The head of a benchtop pipetting machine rides up and down a column, and this part joins its two arms to the four rail carriages. From the middle of the carriages, these (32 x 42 mm) stand at x ±34, z ±52 mm, each with four M3 threads 4 mm deep at ±12.5 x ±10 mm; the arms, 10 mm thick, meet the other side at x ±34 with M5 threads at z ±20 and ±60, and the right one has 3 mm dowels at z ±40; a sensor vane is screwed on between the carriages at x 11, z -16.5 and -23.5. The part ends the 131 mm travel against two 12 mm pins, 287 mm apart on the centre line, runs between walls 112 mm apart, and passes 1,300 N x 88 mm = 114 N m to the carriages when the lift stalls; we need 150 a year, for dry indoor use.

The pins fix the height: 287 - 12 - 131 = 144 mm. A width of 104 mm leaves 4 mm to each wall.

The plate is milled from 10 mm aluminium and anodised. Arms and carriages share the lines x ±34, so the 114 N m, which is 114 / 0.104 / 2 = 550 N at each carriage, crosses only 12.5 mm of plate to reach the carriage screws.

The arm screws enter from the carriage side. The outer ones lie under the carriages, so all their heads are sunk 5.5 mm, which leaves 4.5 mm of metal under them. The carriage screws enter from the arm side, and their counterbores clear the arms by 4.5 mm. So the arms can be fitted first and the whole slide screwed to its carriages afterwards. With 6.5 mm under its head, an M3 x 10 screw enters the carriage by 3.5 mm of the 4 mm available.

Two 3.02 mm holes take the right arm's dowels, and two M3 threads take the vane.

The model, in FreeCAD:

```python
"""Carriage plate, lying flat about its middle: heights run along y, the carriages' side is z = 0 and the arms' side z = 10."""

import FreeCAD as App
import Part
from FreeCAD import Vector

UP = Vector(0, 0, 1)
DOWN = Vector(0, 0, -1)


def grid(xs, ys):
    return [(x, y) for y in ys for x in xs]


def row(count, pitch, middle=0):
    return [middle + (k - (count - 1) / 2) * pitch for k in range(count)]


CLEAR = {2.5: 2.9, 3: 3.4, 4: 4.5, 5: 5.5}
COUNTERBORE = {2.5: (4.8, 2.7), 3: (6, 3.5), 5: (9.5, 5.5)}
PRESS = 0.02
DOWEL_D = 3
VANE_HOLES = grid(row(2, 7), [11])
CARRIAGE_HOLES = grid(row(2, 20), row(2, 25))
ARM_XS = row(2, 68)
PLATE_T = 10
UPRIGHT_W = 112
SLIDE_Z = 376
SLIDE_H = 144
LIFT_CARRIAGES = grid(ARM_XS, row(2, 104, SLIDE_Z))
LIFT_CARRIAGE_BOLTS = [(x + v, z + u) for x, z in LIFT_CARRIAGES for u, v in CARRIAGE_HOLES]
ARM_ZS = row(4, 40, SLIDE_Z)
ARM_DOWELS = grid([ARM_XS[1]], row(2, 80, SLIDE_Z))  # only the right arm has dowels; a bracket between the arms spaces the left one from it
LIFT_VANE_Z = 356
LIFT_VANE_BOLTS = [(v, LIFT_VANE_Z + u) for u, v in VANE_HOLES]


def drill(shape, points, z, d, depth, out=UP):
    """Holes from a face that looks toward out."""
    return shape.cut([Part.makeCylinder(d / 2, depth, Vector(x, y, z), -out) for x, y in points])


def counterbore(shape, points, z, m, depth, out=UP):
    shape = drill(shape, points, z, CLEAR[m], depth, out)
    return drill(shape, points, z, *COUNTERBORE[m], out)


def above(z0, points):
    """Points of a standing plate, with their heights counted from its own origin."""
    return [(u, z - z0) for u, z in points]


width = UPRIGHT_W - 8
plate = Part.makeBox(width, SLIDE_H, PLATE_T, Vector(-width / 2, -SLIDE_H / 2, 0))
plate = counterbore(plate, above(SLIDE_Z, LIFT_CARRIAGE_BOLTS), PLATE_T, 3, PLATE_T)
plate = counterbore(plate, above(SLIDE_Z, grid(ARM_XS, ARM_ZS)), 0, 5, PLATE_T, DOWN)
plate = drill(plate, above(SLIDE_Z, ARM_DOWELS), PLATE_T, DOWEL_D + PRESS, PLATE_T)
plate = drill(plate, above(SLIDE_Z, LIFT_VANE_BOLTS), PLATE_T, 3, PLATE_T)

result = plate
Part.show(result)
```
